Four lines run side by side through a robot arm and must be held at several points, so that movement at one end doesn't creep along to the plugs.
- Lines, by centre distance from the clamp's middle: earth wire Ø3 at +14 mm, motor cable Ø9 at +6, air hose Ø6 at −3.5, signal cable Ø5 at −11.
- They lie on a flat face, and the clamp presses them down on it.
- Fixing: M4 threads at ±22 mm on the same line, with at least 6 mm of usable depth.
- At the tightest place there are 13 mm between that face and a cover.
- The air hose must not be pinched shut.
- Dust and oil mist; opened at service.
- 300 a year, all alike.

One bar with a channel for each line grips all four at once and keeps them in order. A flat bar would squeeze only the 9 mm cable and leave the others loose.

Each channel is as wide as its line but lower: 7.9 mm for the 9 mm cable, 5.2 for the hose, 4.3 and 2.5 for the others. The hose is flattened by 0.8 mm, so it holds and stays open. Webs of 2 mm remain between the channels.

The bar is 56 × 12 mm and 12 high, which leaves 4.1 mm over the deepest channel and 1 mm to the cover. The M4 heads are sunk 4 mm and end flush. That leaves 8 mm under the head, so a 14 mm screw has 6 mm in the thread. PA12 is kind to cable jackets. Printing needs no mould, and many of these small bars fit into one build.

CAD program (CadQuery, mm):

```python
"""Cable clamp. One channel for each line, lower than the line so that it grips"""

import cadquery as cq

CLEAR = {3: 3.4, 4: 4.5, 5: 5.5, 6: 6.6, 8: 9}
COUNTERBORE = {3: 6, 4: 8, 5: 10, 6: 11}
CLAMP_SCREW_Y = 22
CLAMP_L, CLAMP_T, CLAMP_H, CLAMP_GRIP = 56, 12, 12, 8
LANES = {"earth": (14, 3), "motor": (6, 9), "air": (-3.5, 6), "tool": (-11, 5)}  # place across the clamps, diameter

clamp = (
    cq.Workplane("XY")
    .box(CLAMP_T, CLAMP_L, CLAMP_H, centered=(True, True, False))
    .edges("|Z")
    .fillet(3)
    .faces(">Z")
    .workplane(origin=(0, 0, CLAMP_H))
    .pushPoints([(0, -CLAMP_SCREW_Y), (0, CLAMP_SCREW_Y)])
    .cboreHole(CLEAR[4], COUNTERBORE[4], CLAMP_H - CLAMP_GRIP)
)

for y, d in LANES.values():
    channel = (
        cq.Workplane("YZ")
        .center(y, 0)
        .slot2D(2 * (0.9 * d - 0.2), d, 90)
        .extrude(CLAMP_T, both=True)
    )
    clamp = clamp.cut(channel)

result = clamp
```
